The shoulder joint of a robot arm is finished on the bench and later screwed to the next link. This part connects the joint's turning hub to that link.

Requirements, with z = 0 on the floor of the link's recess and z toward the joint:
- Link: recess 140 mm across and 12 mm deep, open inside 118 mm. Sixteen M4 threads on a 130 mm circle, every 20° except at 0° and 180°; a 4 mm dowel at 180°, standing out 3.2 mm.
- Hub: 89.92 mm across, end face at z = 9. Twelve M6 threads on a 66 mm circle, the first at 15°; a 5 mm dowel at 90°, standing out 5 mm. Cables leave its 50 mm hollow.
- A fixed housing begins at z = 13. With the joint in its rest pose, a 7.4 mm way through the housing lies over each M4 thread, for the screw and its key.
- The M6 screws go in from the link's side, the M4 screws from the joint's side. All are grade 12.9.
- Torque 346 N m in work and 456 N m in braking, with a tilting moment up to 456 N m.
- 500 pieces a year.

Two screw rings, driven from opposite sides, must fit into 12 mm. The part is a disc turned from 7075-T6 and drilled. An M6 screw at 15 kN presses 15,000 / 44 = 340 N/mm² under its head, which would mark 6061.

The rim is 139.92 mm across, which centres it in the link with 0.08 mm of play. It is only 7.5 mm thick, so that the 4 mm heads of the M4 screws end 0.5 mm below the joint-side face and clear the fixed housing by 1.5 mm. Inside 122 mm the disc keeps its full 12 mm. A recess 90 mm across and 3 mm deep centres the hub and leaves 9 mm under the M6 heads.

Friction carries the torque: 12 × 15 kN × 0.1 × 33 mm = 594 N m at the hub, above the brake's 456. The two reamed dowel holes fix the angle. The 50 mm bore continues the hub's hollow for the cables.

CAD program (FreeCAD, mm):

```python
"""Output flange 32. Here z = 0 is the fixed housing's mouth, 13 mm above the floor of the link's recess."""

import math
import FreeCAD as App
import Part
from FreeCAD import Vector

SEAM = 1  # gap between two links
PILOT_PLAY = 0.04  # off the shaft of each pilot
LEAD_IN = 0.5  # chamfer on turned edges
CLEARANCE = {2: 2.4, 2.5: 2.9, 3: 3.4, 4: 4.5, 5: 5.5, 6: 6.6, 8: 9}
HEAD = {2: 3.8, 2.5: 4.5, 3: 5.5, 4: 7, 5: 8.5, 6: 10, 8: 13}  # ISO 4762
HUB_SPIGOT = 3  # depth of the output hub in its flange, the base or the tool body
HUB_SCREWS = 12

# z runs from the housing's mouth toward the cap, x toward the neck.
link_d, link_t, link_pcd, link_m, land = 140, 12, 130, 4, 90
case_screws = 18
hub_pcd, hub_m, hub_pocket, dowel = 66, 6, 50, 5
z_link = -SEAM - link_t
z_hub = -SEAM - HUB_SPIGOT


def section_of(points):
    """A closed half section in the XZ plane."""
    corners = [Vector(r, 0, z) for r, z in points]
    return Part.Face(Part.makePolygon(corners + corners[:1]))


def turn(points):
    return section_of(points).revolve(Vector(0, 0, 0), Vector(0, 0, 1), 360)


def drill(places, d, depth):
    return [Part.makeCylinder(d / 2, depth, point, axis * -1) for point, axis in places]


def spaced(count, first=0):
    return [first + 360 * k / count for k in range(count)]


def circle_of(pcd, angles, z, facing=1):
    """Places on a bolt circle that face up or down the axis."""
    return [(Vector(pcd / 2 * math.cos(math.radians(a)), pcd / 2 * math.sin(math.radians(a)), z), Vector(0, 0, facing)) for a in angles]


HUB_ANGLES, DOWEL_ANGLE, LINK_DOWEL_ANGLE = spaced(HUB_SCREWS, 180 / HUB_SCREWS), 90, 180
KEEPER_ANGLES = spaced(2)


def link_angles():
    """The link screws lie between the cartridge's screws, clear of its keepers."""
    return [a for a in spaced(case_screws) if a not in KEEPER_ANGLES]


def hub_seat_holes():
    """Screw and dowel holes of a deck that takes the output hub."""
    screws = drill(circle_of(hub_pcd, HUB_ANGLES, z_hub), CLEARANCE[hub_m], link_t - HUB_SPIGOT)
    return screws + drill(circle_of(hub_pcd, [DOWEL_ANGLE], z_hub), dowel + 0.02, dowel + 0.5)


def output_flange():
    """Screwed to the hub on the bench. It lies sunk in the next link, and the link screws in its rim are reached from under the joint's own cap."""
    head = -SEAM - link_m - 0.5
    rim = link_d / 2 - PILOT_PLAY
    step = (link_pcd - HEAD[link_m] - 1) / 2
    seat, bore = land / 2, hub_pocket / 2
    body = turn([
        (rim - LEAD_IN, z_link), (rim, z_link + LEAD_IN),
        (rim, head - LEAD_IN), (rim - LEAD_IN, head),
        (step, head),
        (step, -SEAM - LEAD_IN), (step - LEAD_IN, -SEAM),
        (seat + LEAD_IN, -SEAM), (seat, -SEAM - LEAD_IN),
        (seat, z_hub),
        (bore + LEAD_IN, z_hub), (bore, z_hub - LEAD_IN),
        (bore, z_link + LEAD_IN), (bore + LEAD_IN, z_link),
    ])
    holes = hub_seat_holes()
    holes += drill(circle_of(link_pcd, link_angles(), head), CLEARANCE[link_m], head - z_link)
    holes += drill(circle_of(link_pcd, [LINK_DOWEL_ANGLE], z_link, -1), link_m + 0.02, link_m - 0.5)
    return body.cut(holes)


result = output_flange()
Part.show(result)
```
